A cross tube between the front and rear leg of a drone's landing gear; two people also carry the drone by these.
- The legs' axes are 196 mm apart. Measured from either axis, a bonding socket of 18.3 mm bore has its floor at 13 mm and its mouth at 30 mm.
- Between the sockets, a clamp with an 18 mm bore and 44 mm wide may hold a camera of 70 g.
- Load: the full aircraft weighs 27.6 kg, so each person lifts 135 N at the middle of one tube.
- It stands in rain and pond spray.
- Mass counts, as on any aircraft.
- Yearly need: 160.

Between the socket floors there are 196 - 2 x 13 = 170 mm, so the tube is 170 mm long and 18 mm outside, with 0.3 mm on the diameter left for glue. What remains to choose is the alloy and the wall.

I take 7075-T6 with a 0.8 mm wall. Lifting gives 135 x 136 / 4 = 4.6 N m over the free span. The section modulus is 178 mm³, so the stress is 26 MPa, against a yield of about 500. The tube weighs about 21 g.

It has no holes: the glue holds both ends over 17 mm, and the camera clamps round it. So the part needs only two square saw cuts and a coat, and either end fits either socket. The coat is black anodising, done after sawing so that it covers the cut ends too: bare 7075 pits in rain and pond spray, and the wall is thin.

CAD program (build123d, mm):

```python
"""Rung: the cross tube, along z. z = 0 is its end on one socket's floor, 13 mm from that leg's axis."""

import math
from build123d import *

SUB, ADD = Mode.SUBTRACT, Mode.ADD


def polar(r, degrees):
    return r * math.cos(math.radians(degrees)), r * math.sin(math.radians(degrees))


LEG_X = 98
RUNG_D = 18
GEAR_WALL = 0.8
RUNG_SEAT = 13


def rod(d, a, b, mode=ADD):
    """A round boss or hole from a to b."""
    way = Vector(b) - Vector(a)
    add(Solid.make_cylinder(d / 2, way.length, Plane(origin=a, z_dir=way)), mode=mode)


def make_ring(outer, inner, height):
    with BuildPart() as ring:
        with BuildSketch():
            Circle(outer / 2)
            Circle(inner / 2, mode=SUB)
        extrude(amount=height)
    return ring.part


RUNG_L = 2 * (LEG_X - RUNG_SEAT)
d = RUNG_D
wall = GEAR_WALL
length = RUNG_L
cross = ()

with BuildPart() as tube:
    add(make_ring(d, d - 2 * wall, length))
    for z, angle, hole, depth in cross:
        rod(hole, (*polar(d / 2, angle), z), (*polar(d / 2 - depth, angle), z), SUB)

result = tube.part
```
